- Pin for a rocker that carries a drive wheel and a castor under a mobile robot. The rocker swings ±4° all day on a dusty factory floor.
- Datum: outer face of the inner support plate. That plate is 6 mm thick, with a Ø16 hole.
- The outer support plate lies 154 to 162 mm from the datum, with a Ø20 hole in line.
- Between them the rocker turns on two flanged bronze bushes, bore 20 and 20 mm long, with 0.3 mm of end play at each plate. The plates must not be drawn together, or the bushes pinch.
- Load across the pin: up to 4.4 kN at the outer bush and 1 kN at the inner one.
- It goes in from the outside, and must come out again for service.
- 100 a year, two per robot.

End play decides the shape: the pin must be held tight without squeezing the two plates together. So it's clamped on the inner plate alone. A Ø15.95 end goes through that plate and stops 0.5 mm short of its far side. An M8 screw with a large washer then pulls the pin's shoulder against the plate. The Ø28 head stays 1 mm off the outer plate, so it clamps nothing.

The shank is Ø19.95, to slide through the Ø20 bore and run in the bushes. The outer bush's middle lies about 14 mm from the plate's: 4,400 × 14.3 = 63 N m, which gives 80 MPa in a Ø20 section. C45 carries that easily.

It's turned from bar with the tailstock's support, and tapped M8 16 mm deep. Zinc plate would keep rust off, but it's soft: the bushes would rub it off the shank and fill with the debris. So the pin is nitrocarburised and oxidised instead, which gives it a hard skin that also resists rust.

A plain round head would give no hold while the M8 screw is turned. The screw is set with threadlocker, so at service the pin could turn along with it. Two flats, 24 mm across, are therefore milled on the head for a spanner.

The part in OpenSCAD (millimetres):

```openscad
/* Pivot pin. Its shoulder is clamped on the inner plate; its head stays off the outer plate, so that the screw doesn't pinch the bushes.
z = 0 is the head's underside, and z points outward; the brief's datum is where the shoulder sits, at z = -163. */

$fn = 96;
eps = 0.01;

PITCH = 1.25;  // M8
LEAD = 0.5;  // lead-in chamfer
PLATE_T = 8;
WEB_T = 6;
TUB_X = 160;
SWING_HANGER_X = 320;
SWING_PIN = 20;
SWING_PIN_END = 16;
PIN_SHORT = 0.5;
HEAD_GAP = 1;
FLATS = 24;  // across the head, for a spanner
PIN_L = SWING_HANGER_X + PLATE_T + HEAD_GAP - TUB_X - PIN_SHORT;

shoulder = WEB_T - PIN_SHORT - PIN_L;
end = SWING_PIN_END - 0.05;
shank = SWING_PIN - 0.05;

function spot(corner) = [corner[0] / 2, corner[1]];
function toward(a, b, distance) = a + (b - a) / norm(b - a) * distance;

// Half section of a turned shape through corners [diameter, z]; a third number chamfers the corner.
module section(corners) {
    n = len(corners);
    polygon([
        for (k = [0 : n - 1])
            let (c = corners[k], neighbours = [corners[(k + n - 1) % n], corners[(k + 1) % n]])
                for (p = len(c) > 2 ? [for (q = neighbours) toward(spot(c), spot(q), c[2])] : [spot(c)])
                    p
    ]);
}

module turned(corners) {
    rotate_extrude() section(corners);
}

// A blind thread, and its tap drill two pitches deeper.
module tapped(m, pitch, depth) {
    core = m - pitch;
    turned([[0, eps], [m, eps], [m, -depth], [core, -depth], [core, -depth - 2 * pitch], [0, -depth - 2 * pitch]]);
}

difference() {
    turned([
        [0, -PIN_L], [end, -PIN_L, 1], [end, shoulder], [shank, shoulder, LEAD],
        [shank, 0], [28, 0], [28, 5, 1], [0, 5]
    ]);

    // they hold the pin while its screw is turned
    for (side = [-1, 1])
        translate([side * (FLATS / 2 + 5), 0, 0])
            cube([10, 30, 12], center = true);

    translate([0, 0, -PIN_L])
        rotate([180, 0, 0])
            tapped(8, PITCH, 16);
}
```
